- Job: right jaw of a sprung clip that carries hot PET preforms by the neck; its partner is the mirror image across x = 0. 300 a year, in small lots.
- Datum: x from the clip's centre plane, y from the carrier slot's rear face, z from the slot floor, down.
- Carrier, above: slot y 0 to 13, 2 mm deep; land on to y 30; 22 mm wide about an M6 thread at x 15.75, y 6.5. Pivot at y -15.
- Neck: axis x 0, y 82; groove 25.7 ±0.15 mm across, 2.2 mm high, under a 28 mm bead riding at z 4.5 ±0.03. It pushes its own way in and mustn't tip.
- Empty, the jaws stop on each other within 0.75 degrees each.
- Loads: 25 N grip; 250 N down on the tip without a set.
- Room: y up to 104; x up to 24 beyond y 52.
- At most 75 g; washed down.

The 250 N on the tip picks the steel. Where the 3.9 mm shank leaves the tab it gives about 400 MPa, perhaps double in the 0.5 mm root, so I use 420 stainless hardened to 50 HRC. Small lots mean milling from bar, then grinding.

The tab fills the 13 mm slot, and its 2.6 mm step stops the finger turning about its single screw. It is 6.5 mm thick: 4.5 mm down to the bead plus a 2 mm lip that enters the groove. Tab top and lip ledge are ground in one holding to keep that height within ±0.02 mm.

The seat's 12.7 mm radius is tighter than the smallest neck, so the lip bears at both ends and the preform can't rock about one line a side. A 1.9 mm wide rebate clears the bead. The 9.5 mm nose lets the neck wedge the jaw open. The shoulder stands 0.6 mm short of the centre plane: clear while a neck is held, and the stop after about 0.4 degrees when empty.

CAD program (build123d, mm):

```python
"""Right finger. x and y are the brief's; z runs up from the underside, which lies at the brief's z 6.5."""

from math import cos, radians, sqrt, tan
from build123d import *

TAB_T = 6.5
BLADE_T = 4.5
RECESS_DEPTH = 0.6
LIP_T = 2  # ground round the seat in one holding with the tab, so that a pair's lips stand level
SHANK_T = BLADE_T - RECESS_DEPTH
INNER_X = 5
TAB_W = 21.5
TAB_L = 13
HOLE_D = 6.6  # ISO 273 medium clearance for the carrier's M6 screw
RECESS_END = 32
OUTER_X = INNER_X + TAB_W
HOLE_X = INNER_X + TAB_W / 2
HOLE_Y = TAB_L / 2
SWEEP_START = 29
SWEEP_END = 44
SWEEP_R = 28
WAIST_X = 21.5
TAPER_START = 83
TAPER_ANGLE = 12.5
TAPER_R = 15
TIP_R = 0.8
SHOULDER_X = 0.6
SHOULDER_Y = 47.3
SHOULDER_ROOT_Y = 46.7
SHOULDER_ROOT_R = 3.5
HEEL_R = 0.6
LIP_TOE_R = 6
BLADE_TOE_R = 5
LAND_D = 25.7  # between collar and bead of a 28 mm PCO 1810 or 1881 neck, within 0.15 either way
NECK_Y = 82
SEAT_R = 12.7  # tighter than the smallest land, so that each lip bears at both ends of its seat and the preform can't tip
SEAT_REAR = 58  # degrees of seat behind its centre
SEAT_FRONT = 25  # degrees of seat ahead of it, where the nose begins
NOSE_R = 9.5
LIP_W = 1.9  # the rebate above the lip clears the neck's 28 mm bead
CORNER_R = 0.5
ROOT_R = 0.5
EDGE_BREAK = 0.25
HOLE_CHAMFER = 0.3  # at both mouths
LIP_BREAK = 0.15
BREAK_RUN_OUT = 2  # the shank's broken edges stop this short of the recess's walls


def polar(radius, angle):
    return Vector(radius, 0).rotate(Axis.Z, angle)


NECK = Vector(0, NECK_Y)
SEAT = NECK + polar((LAND_D / 2 - SEAT_R) / cos(radians(SEAT_FRONT + SEAT_REAR) / 2), (SEAT_FRONT - SEAT_REAR) / 2)
SEAT_START = SEAT + polar(SEAT_R, -SEAT_REAR)
SEAT_END = SEAT + polar(SEAT_R, SEAT_FRONT)
NOSE = SEAT + polar(SEAT_R + NOSE_R, SEAT_FRONT)
TOE = Vector(SHOULDER_X, SEAT_START.Y - (SEAT_START.X - SHOULDER_X) / tan(radians(SEAT_REAR)))
TAPER = Vector(WAIST_X, TAPER_START)
TAPER_WAY = polar(1, 90 + TAPER_ANGLE)


def tip_point(nose_r):
    """Where the tapered outer edge meets a nose of this radius."""
    along = (NOSE - TAPER).dot(TAPER_WAY)
    return TAPER + TAPER_WAY * (along + sqrt(nose_r**2 - (NOSE - TAPER).length ** 2 + along**2))


def outline():
    """The plan of a right finger at the level of its lip."""
    tip = tip_point(NOSE_R)
    corners = [
        (TOE, LIP_TOE_R),
        ((SHOULDER_X, SHOULDER_Y), HEEL_R),
        ((INNER_X, SHOULDER_ROOT_Y), SHOULDER_ROOT_R),
        ((INNER_X, 0), CORNER_R),
        ((OUTER_X, 0), CORNER_R),
        ((OUTER_X, SWEEP_START), SWEEP_R),
        ((WAIST_X, SWEEP_END), SWEEP_R),
        (TAPER, TAPER_R),
        (tip, TIP_R),
    ]
    with BuildSketch(mode=Mode.PRIVATE) as plan:
        with BuildLine():
            Polyline(SEAT_START, *[point for point, _ in corners])
            RadiusArc(tip, SEAT_END, -NOSE_R)
            RadiusArc(SEAT_END, SEAT_START, SEAT_R)
        make_face()
        for point, radius in corners:
            fillet(plan.vertices().sort_by_distance(point)[0], radius)
    return plan.sketch


def rebate():
    """The room above the lip: its wall follows seat and nose, and runs out round the shoulder and the tip."""
    wall_r, nose_r = SEAT_R + LIP_W, NOSE_R - LIP_W
    toe = (SHOULDER_X, SEAT.Y - sqrt(wall_r**2 - (SHOULDER_X - SEAT.X) ** 2))
    seat_end = SEAT + polar(wall_r, SEAT_FRONT)
    tip = tip_point(nose_r)
    front = NOSE.Y + 2 * NOSE_R
    with BuildSketch(Plane.XY.offset(LIP_T), mode=Mode.PRIVATE) as plan:
        with BuildLine():
            RadiusArc(toe, seat_end, -wall_r)
            RadiusArc(seat_end, tip, nose_r)
            Polyline(tip, tip - TAPER_WAY * LIP_W, (OUTER_X, tip.Y), (OUTER_X, front), (-INNER_X, front),
                     (-INNER_X, SHOULDER_Y), (SHOULDER_X, SHOULDER_Y), toe)
        make_face()
        fillet(plan.vertices().sort_by_distance(toe)[0], BLADE_TOE_R)
        fillet(plan.vertices().sort_by_distance(tip)[0], TIP_R)
    return plan.sketch


def neck_edge():
    """The edge of the lip that a neck meets: the flank behind the seat, the seat and the nose."""
    return Wire(outline().edges().filter_by(lambda edge: min(edge.distance_to(SEAT_START), edge.distance_to(SEAT_END)) < 0.01))


with BuildPart() as finger:
    # Shank
    extrude(outline(), SHANK_T)
    chamfer(finger.edges().group_by(Axis.Z)[-1], EDGE_BREAK)
    # Blade
    with BuildSketch():
        add(outline())
        Rectangle(OUTER_X, RECESS_END - BREAK_RUN_OUT, align=Align.MIN, mode=Mode.SUBTRACT)
    extrude(amount=BLADE_T)
    # Rebate, which leaves the lip
    with BuildPart(mode=Mode.SUBTRACT) as room:
        extrude(rebate(), BLADE_T, dir=(0, 0, 1))
        fillet(room.edges().group_by(Axis.Z)[0], ROOT_R)
    chamfer(finger.edges().group_by(Axis.Z)[-1], EDGE_BREAK)
    # Broken edge of the lip
    edge = Pos(Z=LIP_T) * neck_edge()
    with BuildSketch(Plane(edge @ 0, x_dir=(0, 0, 1), z_dir=edge % 0)):
        RegularPolygon(LIP_BREAK, 4)
    sweep(path=edge, mode=Mode.SUBTRACT)
    # Raised tab
    with BuildSketch() as tab:
        with Locations((INNER_X, 0)):
            Rectangle(TAB_W, TAB_L + BREAK_RUN_OUT, align=Align.MIN)
        fillet(tab.vertices().group_by(Axis.Y)[0], CORNER_R)
    extrude(amount=TAB_T)
    # Recess across the shank; its rear wall is the step that keeps the finger from turning on its carrier
    with BuildSketch(Plane.YZ) as recess:
        with Locations((TAB_L, SHANK_T)):
            Rectangle(RECESS_END - TAB_L, TAB_T, align=Align.MIN)
        fillet(recess.vertices().group_by(Axis.Y)[0], ROOT_R)
    extrude(amount=OUTER_X, mode=Mode.SUBTRACT)
    chamfer(finger.edges().group_by(Axis.Z)[-1], EDGE_BREAK)
    chamfer(finger.edges().group_by(Axis.Z)[0], EDGE_BREAK)
    # Screw hole, chamfered at both mouths
    with Locations((HOLE_X, HOLE_Y, TAB_T)):
        Hole(HOLE_D / 2)
    chamfer(finger.edges(Select.LAST).filter_by(GeomType.CIRCLE), HOLE_CHAMFER)

result = finger.part
```
